- Datum: its axis, z 0 at the wheel's top face, z up, mm.
- Last link before a servo's output gear; 0.72 N m at stall, greased.
- Driven by a glass-filled nylon pinion: 10 teeth, module 0.6, 22.5°, shift +0.25, 14.1 away, z −5.8 to 0. Ratio 3.7:1, backlash 0.05.
- Drives a glass-filled nylon wheel: 24 teeth, module 1, 25°, shift −0.2, 17 away on the opposite side, z −13.8 to −5.8. Ratio 2.4:1.
- Free on a fixed 2.5 pin. It rests on a faster gear at z −14.4; the pin's upper seat, 5.4 across, comes down to z −1.7. End float 0.3.
- Another wheel reaches within 2.5 of the axis, its top at z −14.7; it can rise 0.3.
- Fixed and turning parts limit the wheel to radius 11.8.
- Needed: 20,000 a year.

The output teeth see 0.72 N m less mesh losses at 5 mm radius, about 133 N, so they need glass filling. Both mating gears are nylon; I choose PBT here, because unlike plastics wear less on each other.

The wheel sits at the top, 5.4 mm wide, with the 10-tooth pinion, 8.4 mm long, below it. The hub is sunk 2 mm into the wheel so that the pin's upper seat can reach in: that keeps the pin's free length short. The web is 2 mm.

A thrust collar 0.6 mm high and 4.2 mm across stands under the pinion. Without it the teeth would run only 0.3 mm above the neighbouring wheel, and that wheel's float would use it up. The collar also keeps rubbing on the faster gear close to the axis.

The mould fills through a diaphragm in the bore's end, which is drilled out, so no weld line weakens the teeth. The bore is reamed to 2.53 mm.

The part in build123d (millimetres):

```python
"""Third gear."""

import math
from collections import namedtuple
from build123d import *

DRAFT = 0.5
LEAD_IN, BLEND = 0.3, 0.5
Stage = namedtuple("Stage", "module pinion wheel shift pressure_angle backlash")
STAGE_3 = Stage(0.6, 10, 37, 0.25, 22.5, 0.05)
STAGE_4 = Stage(1, 10, 24, 0.2, 25, 0.05)
PINION_BACKLASH = 0.02


def run(height, draft=DRAFT):
    """How far a drafted wall leans over that height."""
    return height * math.tan(math.radians(draft))


HUB_R = 3
WHEEL_3_W = 5.4
PINION_4_W = 8.4
THRUST_R = 2.1
THRUST_H = 0.6
WEB_3_T = 2
HUB_3_SUNK = 2
RIM_R = 8.6
PIN_D = 2.5
PIN_PLAY = 0.03  # the gears' bores are reamed
HANGING = (Align.CENTER, Align.CENTER, Align.MAX)


def level(z):
    return Plane.XY.offset(z)


def profile(points, x=0, y=0):
    """Half section of a round feature about the upright at x, y. A point is (radius, z), or (radius, z, blend) at a rounded corner."""
    with BuildSketch(Plane(origin=(x, y, 0), x_dir=(1, 0, 0), z_dir=(0, -1, 0))) as half:
        with BuildLine():
            Polyline(*[point[:2] for point in points], close=True)
        make_face()
        for radius, z, blend in (point for point in points if len(point) == 3):
            fillet(half.vertices().sort_by_distance((radius, z))[0], blend)
    return half.sketch


def bore(d, mouth, floor, x=0, y=0, taper=0):
    """Half section of a hole from z = mouth to z = floor, with a lead-in at its mouth."""
    r, lead = d / 2, math.copysign(LEAD_IN, floor - mouth)
    return profile([(0, mouth), (r + LEAD_IN, mouth), (r, mouth + lead), (r - run(abs(floor - mouth), taper), floor), (0, floor)], x, y)


def teeth(stage, count, shift, backlash, first):
    """Involute outline with full round roots; one tooth is centred on the angle first."""
    module, alpha, pitch = stage.module, math.radians(stage.pressure_angle), 360 / count
    base_r = module * count / 2 * math.cos(alpha)
    tip_r, root_r = module * (count / 2 + 1 + shift), module * (count / 2 - 1.25 + shift)

    def roll(r):
        return math.acos(min(base_r / r, 1))

    def half(r):
        return (math.pi / 2 + 2 * shift * math.tan(alpha) - backlash / module) / count + math.tan(alpha) - alpha - math.tan(roll(r)) + roll(r)

    def flank(r, side):
        return Vector(r, 0).rotate(Axis.Z, side * math.degrees(half(r)))

    def bottom(r):
        """How deep the round goes that leaves both flanks tangentially at r."""
        gap = math.pi / count - half(r)
        return r * math.cos(gap) - r * math.sin(gap) * (1 - math.sin(gap + roll(r))) / math.cos(gap + roll(r))

    foot_r = min((root_r + module * k / 200 for k in range(200)), key=lambda r: abs(bottom(r) - root_r))
    radii = [foot_r + (tip_r - foot_r) * k / 7 for k in range(8)]
    with BuildLine() as tooth:
        Spline(*[flank(r, -1) for r in radii])
        ThreePointArc(flank(tip_r, -1), (tip_r, 0), flank(tip_r, 1))
        Spline(*[flank(r, 1) for r in reversed(radii)])
        ThreePointArc(flank(foot_r, 1), Vector(root_r, 0).rotate(Axis.Z, pitch / 2), flank(foot_r, -1).rotate(Axis.Z, pitch))
    face = Face(Wire([edge.rotate(Axis.Z, first + k * pitch) for k in range(count) for edge in tooth.edges()]))
    return Sketch([face if face.normal_at().Z > 0 else -face])


def pinion_teeth(stage, toward):
    """A stage's pinion, with a tooth toward its wheel."""
    return teeth(stage, stage.pinion, stage.shift, PINION_BACKLASH, toward)


def wheel_teeth(stage, toward):
    """A stage's wheel, with a gap toward its pinion."""
    return teeth(stage, stage.wheel, -stage.shift, stage.backlash - PINION_BACKLASH, toward + 180 / stage.wheel)


recess, pinion_end = WHEEL_3_W - WEB_3_T, -WHEEL_3_W - PINION_4_W
with BuildPart() as gear:
    extrude(wheel_teeth(STAGE_3, -90), -WHEEL_3_W)
    extrude(level(-WHEEL_3_W) * pinion_teeth(STAGE_4, 90), -PINION_4_W)
    with Locations((0, 0, pinion_end)):
        Cylinder(THRUST_R, THRUST_H, align=HANGING)
    # The hub is sunk, so that the centre pin's upper seat reaches into the wheel
    revolve(profile([(0, 0), (RIM_R, 0), (RIM_R - LEAD_IN, -recess, BLEND), (HUB_R + LEAD_IN, -recess, BLEND), (HUB_R, -HUB_3_SUNK), (0, -HUB_3_SUNK)]), Axis.Z, mode=Mode.SUBTRACT)
    revolve(bore(PIN_D + PIN_PLAY, pinion_end - THRUST_H, 0), Axis.Z, mode=Mode.SUBTRACT)

result = gear.part
```
